On a robot's hollow motor shaft, one sleeve must carry the magnets, turn the brake disc and hold the encoder's disc. Distances run backward from the rear face of the shaft's bearing.

- Shaft: 14.5 mm outside, 12 mm bore, ending at 27.9 mm.
- The sleeve keeps the bearing's inner ring in place; that ring's face is 15 to 16.9 mm across.
- Magnet ring: 17 mm bore, from 2.9 to 12.9 mm.
- Brake disc: 18 mm square hole, at 17.6 to 19.1 mm. The brake's fixed core has a 22.6 mm bore from 16.4 to 25.4 mm.
- Encoder disc: centred by the shaft, seated at 25.9 mm, with two M1.6 screws on an 18.3 circle.
- A hex key reaches in from the side at 21.9 mm.
- Torque up to 0.17 N m, at 5,700 rpm.
- 400 a year.

The sleeve has thin walls, small threads and a square that drives a disc, so I make it of C45 steel, turned from bar, with the square milled.

It is bonded to the shaft with 0.06 mm of room for adhesive. A press fit would squeeze a shaft wall of only 1.25 mm. Over 25.9 mm of length the bond sees 170/7.3 = 23 N on about 1,180 mm², or 0.02 MPa.

The front nose is 16.2 mm across, so it bears on the bearing's inner ring alone. Behind it a 16.94 mm seat takes the magnets up to the shoulder of a 22 mm hub.

The hub's rear end is milled to an 18 mm square whose corners stay at 22 mm and clear the brake's core. The M2 set screw goes through a corner, where the metal is 3.7 mm thick; at a flat it would be 1.7. The two M1.6 threads also lie toward corners.

CAD program (CadQuery, mm):

```python
"""Medium yoke: the sleeve. The rear face of the shaft's bearing is at z = -3.6, and backward is -z."""

import cadquery as cq

PITCH = {1.6: 0.35, 2: 0.4, 2.5: 0.45, 3: 0.5, 4: 0.7, 5: 0.8, 6: 1}
BOND = 0.06
LEAD_IN = 0.4
DRILL_POINT = 0.18  # a 140 degree point, in diameters

MOTOR_BORE, MOTOR_TOP, MOTOR_STACK = 17, -7.5, 8
ROTOR_OVER = 1
FRAME_WALL = 3
SHAFT_TAIL = 14.5
WAVE_GAP = 0.6
REAR_BEARING = -FRAME_WALL - WAVE_GAP
YOKE_NOSE, HUB_D, HUB_SQUARE, HUB_END, HUB_PCD, HUB_SCREW_AT = 16.2, 22, 18, -29.5, 18.3, -25.5
BRAKE_TOP = -20
BORE_CHAMFER = 0.2
CODE_DISC_SCREW, CODE_DISC_THREAD = 1.6, 3.7
SET_SCREW = 2

z0, z1 = MOTOR_TOP - MOTOR_STACK - ROTOR_OVER, MOTOR_TOP + ROTOR_OVER
bore_r = (SHAFT_TAIL + BOND) / 2
hub_r = HUB_D / 2
seat_r = (MOTOR_BORE - BOND) / 2

# It carries the magnets, and its nose stands against the rear bearing. It is bonded and has a set screw: a press would overstrain the thin shaft.
yoke = (
    cq.Workplane("XZ")
    .polyline([
        (bore_r, HUB_END + BORE_CHAMFER),
        (bore_r + BORE_CHAMFER, HUB_END),
        (hub_r - LEAD_IN, HUB_END),
        (hub_r, HUB_END + LEAD_IN),
        (hub_r, z0),
        (seat_r, z0),
        (seat_r, z1 - LEAD_IN),
        (YOKE_NOSE / 2, z1),
        (YOKE_NOSE / 2, REAR_BEARING),
        (bore_r + BORE_CHAMFER, REAR_BEARING),
        (bore_r, REAR_BEARING - BORE_CHAMFER),
    ])
    .close()
    .revolve(360, (0, 0), (0, 1))
)

# The square that drives the brake's disc; the turned hub rounds off its corners.
square = (
    cq.Workplane("XY", origin=(0, 0, HUB_END))
    .rect(HUB_SQUARE, HUB_SQUARE)
    .extrude(BRAKE_TOP - HUB_END)
    .rotate((0, 0, 0), (0, 0, 1), 45)
)
around_square = (
    cq.Workplane("XY", origin=(0, 0, HUB_END))
    .circle((HUB_D + 1) / 2)
    .extrude(BRAKE_TOP - HUB_END)
    .cut(square)
)
yoke = yoke.cut(around_square)

# Tapped holes for the code disc's screws
drill_d = round(CODE_DISC_SCREW - PITCH[CODE_DISC_SCREW], 2)
drill_depth = CODE_DISC_THREAD + 1.6 * PITCH[CODE_DISC_SCREW]
tapped_hole = (
    cq.Workplane("XZ", origin=(0, 0, HUB_END))
    .polyline([
        (0, -0.6),
        (CODE_DISC_SCREW / 2, -0.6),
        (CODE_DISC_SCREW / 2, CODE_DISC_THREAD),
        (drill_d / 2, CODE_DISC_THREAD),
        (drill_d / 2, drill_depth),
        (0, drill_depth + DRILL_POINT * drill_d),
    ])
    .close()
    .revolve(360, (0, 0), (0, 1))
)
for y in (-HUB_PCD / 2, HUB_PCD / 2):
    yoke = yoke.cut(tapped_hole.translate((0, y, 0)))

# Set screw, through the left wall of the hub
set_screw_hole = (
    cq.Workplane("YZ", origin=(0, 0, HUB_SCREW_AT))
    .circle(SET_SCREW / 2)
    .extrude(-HUB_D)
)
yoke = yoke.cut(set_screw_hole)

result = yoke
```
